- Closes the top, upper sides and rear of a forced-air power module, and screens radio noise.
- Datum: x from the module's middle, y from the tray's front edge, 9 behind the front panel's face, z from the module's underside; mm. Bay: 264 wide, 44.45 high.
- Tray: walls' outer faces at x ±128.8, up to z 41, with dimples 0.2 high at z 34, every 31 from y 35 to 376; its rear screw faces at y 414. Below z 24.5 its walls, 1 thick, run on to y 415, as does its floor outside x ±122.
- M3 threads on top, under z 42: y 5.5 at x -118, -25.95, 38.55 and 118; posts at (9.5, 191) and (-7, 320).
- M3 threads at the sides: z 34, y 25, 200 and 390. At the rear, (x, z): (3.5, 9.5), (±123.5, 30), (±123.5, 37).
- Plugs pass out at the rear: 75.5 wide about x 57.25, up to z 18.5; 45 wide about x -56, up to z 15.5.
- Front panel hooks, 6.8 x 2.4, rise into the top at x ±108, y 3.3.
- 13.3 l/s of air leaves through the rear.
- Yearly need: 20,000.

Screening and low cost both point to 1 mm galvanised steel, made in a progressive die as one piece: lid, two side skirts and a rear wall.

The skirts come down to z 25 and so overlap the tray's walls by 16 mm. Their inner faces leave 0.2 mm of play to slide over the tray. The tray's dimples bridge it every 31 mm, which keeps the seam's slots too short to leak much radio noise. Overall width is 260 and height 43, inside the bay.

Thirteen holes on top, sides and rear are countersunk for flush heads; on top and sides this lets the module slide past the bay's walls. The four rear corner screws get plain 3.4 mm holes.

Air leaves through hexagons 4.9 mm across flats with webs of at least 1.1 mm, which the die can pierce in 1 mm sheet. About 180 cells fit round the plugs and screws. They open some 3,800 mm², so 13.3 l/s leaves at 3.5 m/s. The plug openings clear the shrouds by 0.5 mm.

The part in FreeCAD (millimetres):

```python
"""Cover."""

import math

import FreeCAD as App
import Part
from FreeCAD import Vector

W, D, H = 260, 415, 43
T, R = 1, 1  # sheet and inner bend radius
SKIRT_Z, SEAM = 25, 0.2  # play between tray and skirt
WALL_X = W / 2 - T - SEAM
CLEAR = 3.4
CSK_D = 5.6
CSK_HOLE = 4.4
FAN_X0, FAN_PITCH = 6.3, 64.5
TAB_X, TAB_Y = [-118, FAN_X0 - FAN_PITCH / 2, FAN_X0 + FAN_PITCH / 2, 118], 5.5
POSTS = [(9.5, 191), (-7, 320)]
SIDE_Z, SIDE_SCREWS = 34, (25, 200, 390)
CORNER_SCREWS = [(s * 123.5, z) for s in (-1, 1) for z in (37, 30)]
MID_SCREW, CORNER_X = (3.5, 9.5), 122
HOOK_X, HOOK_W, HOOK_Y, HOOK_L = 108, 7, 3.3, 2.4
CELL, CELL_COLUMN, CELL_ROW = 4.9, 5.28, 6  # honeycomb, across flats
VENT_X0, VENT_TOP = -1, 37
DC_PLUG, AC_PLUG = (57.25, 75.5, 18.5, D + 19, D + 2), (-56, 45, 15.5, D + 13, D - 3)


def back_plate(x, z, width, height):
    """A box as thick as the back sheet and in its place, centred on x and z."""
    return Part.makeBox(width, T, height, Vector(x - width / 2, D - T, z - height / 2))


def honeycomb(x0, top, columns):
    return [(x0 + k * CELL_COLUMN, top - (j + k % 2 / 2) * CELL_ROW) for k in range(-columns, columns + 1) for j in range(6)]


# direction into the sheet and places on its outside
COVER_SCREWS = [
    (Vector(0, 0, -1), [Vector(x, y, H) for x, y in [(x, TAB_Y) for x in TAB_X] + POSTS]),
    (Vector(-1, 0, 0), [Vector(W / 2, y, SIDE_Z) for y in SIDE_SCREWS]),
    (Vector(1, 0, 0), [Vector(-W / 2, y, SIDE_Z) for y in SIDE_SCREWS]),
    (Vector(0, -1, 0), [Vector(MID_SCREW[0], D, MID_SCREW[1])]),
]


def is_vent(x, z):
    at_plug = any(abs(x - px) < w / 2 + 4.5 and z < top + 4.5 for px, w, top, *_ in (DC_PLUG, AC_PLUG))
    at_screw = abs(x - MID_SCREW[0]) < 7 and z < MID_SCREW[1] + 7.5
    at_corner = abs(x) > CORNER_X - 3 and not 7 < z < SKIRT_Z
    return not (at_plug or at_screw or at_corner)


inner = WALL_X - R - 0.5


# top and side skirts
def skirt(width, top, radius):
    """A block from the skirt's lower edge up, its long top edges rounded."""
    block = Part.makeBox(width, D - 2.5, top - SKIRT_Z, Vector(-width / 2, 0, SKIRT_Z))
    edges = [
        e for e in block.Edges
        if abs(e.CenterOfMass.z - top) < 1e-6 and abs(e.CenterOfMass.x) > 1
    ]
    return block.makeFillet(radius, edges)


hollow = skirt(W - 2 * T, H - T, R)
cover = skirt(W, H, R + T).cut(hollow)


# back, folded down from the top
def at(y, z):
    return Vector(-inner, y, z)


def bend(radius):
    y, z = D - T - R, H - T - R
    d = radius * math.sqrt(0.5)
    return Part.Arc(at(y, z + radius), at(y + d, z + d), at(y + radius, z)).toShape()


down = Part.makePolygon([at(D, H - T - R), at(D, 0), at(D - T, 0), at(D - T, H - T - R)])
flange = Part.makePolygon([at(D - T - R, H - T), at(D - 10, H - T), at(D - 10, H), at(D - T - R, H)])
profile = Part.Wire([bend(R + T)] + down.Edges + [bend(R)] + flange.Edges)
back = Part.Face(profile).extrude(Vector(2 * inner, 0, 0))
ears_height = H - 2.5 - SKIRT_Z
ears = back_plate(0, SKIRT_Z + ears_height / 2, W, ears_height)
cover = cover.fuse(back).fuse(ears).removeSplitter()

# plugs, lower corners and corner screws
for px, w, top, *_ in (DC_PLUG, AC_PLUG):
    cover = cover.cut(back_plate(px, 0, w + 1, 2 * top + 1))
for x in (-W / 2, W / 2):
    cover = cover.cut(back_plate(x, 0, W - 2 * CORNER_X + 0.6, 5))
for x, z in CORNER_SCREWS:
    cover = cover.cut(Part.makeCylinder(CLEAR / 2, T, Vector(x, D, z), Vector(0, -1, 0)))

# hook slots
slot_w, slot_l = HOOK_W + 0.6, HOOK_L + 0.6
for x in (-HOOK_X, HOOK_X):
    corner = Vector(x - slot_w / 2, HOOK_Y - slot_l / 2, H - T)
    cover = cover.cut(Part.makeBox(slot_w, slot_l, T, corner))

# countersinks
for direction, places in COVER_SCREWS:
    for place in places:
        cover = cover.cut(Part.makeCone(CSK_D / 2, CSK_D / 2 - T, T, place, direction))
        cover = cover.cut(Part.makeCylinder(CSK_HOLE / 2, T, place, direction))

# vents
vents = [p for p in honeycomb(VENT_X0, VENT_TOP, 23) if is_vent(*p)]
cell_radius = CELL / 2 / math.cos(math.pi / 6)
cells = []
for x, z in vents:
    corners = [
        Vector(x + cell_radius * math.cos(i * math.pi / 3), D, z + cell_radius * math.sin(i * math.pi / 3))
        for i in range(6)
    ]
    outline = Part.makePolygon(corners + corners[:1])
    cells.append(Part.Face(outline).extrude(Vector(0, -T, 0)))
cover = cover.cut(cells)

result = cover
Part.show(result)
```
